This link carries the drive of a palletizing robot's upper arm from a crank at the shoulder to the arm's tail.

- Pivots: two parallel pins, 1,280 mm apart.
- At each pin: a sealed spherical roller bearing 40 x 80 x 28, held by an 80 mm retaining ring (DIN 472). It sits midway in a fork with 60.2 mm between its pads.
- Spacers and thrust rings take 6.1 mm on each side of the link. The rings press into its faces with spigots of 72 mm on one side and 80 mm on the other, 6 mm long.
- The fork's throat is 64 mm from the pin's axis.
- Load: 32 kN pull at full reach; 90 kN either way if the drive gives its peak torque there.
- Dusty hall, two shifts; 600 a year.

Both eyes must hold a bearing square and at the right distance, and the shank must not buckle. At 600 a year a pattern pays, and one ductile iron casting replaces a welded tube with two eyes.

- **Eyes:** 48 mm wide, which is what the fork leaves, and about 112 mm across, so they clear the throat by 8 mm. Each has a 72 mm shoulder, the bearing seat and the ring's groove, all cut from one side, so both are bored in one set-up.
- **Weakest section:** across an eye, about 1,570 mm². 32 kN gives 20 MPa, 90 kN gives 57.
- **Shank:** 72 to 80 mm wide and 42 to 48 high, solid, with draft from its middle plane. It buckles at roughly 490 kN.
- **Four 6.8 mm holes** beside the eyes screw the casting down for boring.

The model, in CadQuery:

```python
"""Parallel rod."""

import math
import cadquery as cq

LEAD_IN = 1
LOWER_ARM = 1280
BEARING = 80
BEARING_WIDE = 28
BEARING_SHOULDER = 72
TIGHT = 0.025
SEAT = BEARING - TIGHT
CLIP_GROOVE = 83.5
CLIP_SLOT = 2.65
EYE = 118
EYE_WIDE = 48
ROD_ROWS = [(30, 40, 21), (130, 36, 23), (640, 40, 24), (1150, 36, 23), (1250, 40, 21)]  # x, half width, half height


def section(x, half, height, slope, n=4):
    """The outline across X at x, half wide to each side and height high above and below. n: 2 an ellipse, 3 full, 6 nearly square. Both halves lean in from the middle by slope, the draft."""
    edges = []
    lean = min(slope * height, 0.6 * half)
    for high in (height, -height):
        fine = []
        for k in range(401):
            t = k * math.pi / 400
            rise = abs(math.sin(t)) ** (2 / n) if 0 < k < 400 else 0
            across = math.copysign(abs(math.cos(t)) ** (2 / n), math.cos(t))
            fine.append(cq.Vector(x, (half - lean * rise) * across, high * rise))
        run = [0.0]
        for a, b in zip(fine, fine[1:]):
            run.append(run[-1] + (b - a).Length)
        points, i = [fine[0]], 0
        for k in range(1, 12):
            s = run[-1] * k / 12
            while run[i + 1] <= s:
                i += 1
            points.append(fine[i] + (fine[i + 1] - fine[i]) * ((s - run[i]) / (run[i + 1] - run[i])))
        points.append(fine[-1])
        ways = [cq.Vector(0, -lean, way * high).normalized() * (run[-1] / 12) for way in (1, -1)]
        edges.append(cq.Edge.makeSpline(points, tangents=ways, parameters=[float(k) for k in range(13)], scale=False))
    return cq.Wire.assembleEdges(edges)


def even(rows, count=40):
    """Rows at even steps, on curves that pass through the given ones and never overshoot them: a loft through uneven sections bulges."""
    steps = [math.hypot(b[0] - a[0], max(abs(v - u) for u, v in zip(a[1:], b[1:]))) for a, b in zip(rows, rows[1:])]
    rates = [[(v - u) / h for u, v in zip(a, b)] for a, b, h in zip(rows, rows[1:], steps)]
    slopes = [rates[0], *([2 * p * q / (p + q) if p * q > 0 else 0 for p, q in zip(a, b)] for a, b in zip(rates, rates[1:])), rates[-1]]
    out = []
    for i in range(count):
        s, k = i * sum(steps) / (count - 1), 0
        while k < len(steps) - 1 and s > steps[k]:
            s, k = s - steps[k], k + 1
        t, h = s / steps[k], steps[k]
        out.append([
            (1 + 2 * t) * (1 - t) ** 2 * a + t * (1 - t) ** 2 * h * p + t * t * (3 - 2 * t) * b + t * t * (t - 1) * h * q
            for a, b, p, q in zip(rows[k], rows[k + 1], slopes[k], slopes[k + 1])
        ])
    return out


def body(rows, draft=1.5):
    """A smooth solid along X through rows (x, half width, half height), cut square at both ends."""
    rows = even(rows)
    sections = []
    for k, row in enumerate(rows):
        a, b = rows[max(k - 1, 0)], rows[min(k + 1, len(rows) - 1)]
        steep = min(math.hypot(1, abs(b[1] - a[1]) / (b[0] - a[0])), 4)
        sections.append(section(*row, math.tan(math.radians(draft)) * steep))
    return cq.Workplane(obj=cq.Solid.makeLoft(sections))


def boss(d, draft=3):
    """A cast boss, d across at its two faces."""
    face = EYE_WIDE / 2
    root = d / 2 + face * math.tan(math.radians(draft))
    return (
        cq.Workplane("XZ")
        .polyline([(0, -face), (d / 2, -face), (root, 0), (d / 2, face), (0, face)])
        .close()
        .revolve(360, (0, 0), (0, 1))
    )


def eye_seat():
    """The seat of a rod-end bearing, between a shoulder and a retaining ring."""
    face, shoulder = EYE_WIDE / 2, BEARING_WIDE / 2
    return (
        cq.Workplane("XZ")
        .polyline([
            (0, -EYE_WIDE),
            (BEARING_SHOULDER / 2, -EYE_WIDE),
            (BEARING_SHOULDER / 2, -shoulder),
            (SEAT / 2, -shoulder),
            (SEAT / 2, shoulder),
            (CLIP_GROOVE / 2, shoulder),
            (CLIP_GROOVE / 2, shoulder + CLIP_SLOT),
            (SEAT / 2, shoulder + CLIP_SLOT),
            (SEAT / 2, face - LEAD_IN),
            (SEAT / 2 + LEAD_IN, face),
            (0, face),
        ])
        .close()
        .revolve(360, (0, 0), (0, 1))
    )


rod = body(ROD_ROWS)
for x in (0, LOWER_ARM):
    rod = rod.union(boss(EYE - 8).translate((x, 0, 0)))
for x in (0, LOWER_ARM):
    rod = rod.cut(eye_seat().translate((x, 0, 0)))

rod_holes = (
    cq.Workplane("XY", origin=(LOWER_ARM / 2, 0, 0))
    .rarray(LOWER_ARM - 2 * 64, 2 * 20, 2, 2)
    .circle(6.8 / 2)
    .extrude(EYE_WIDE / 2, both=True)
)

result = rod.cut(rod_holes)
```
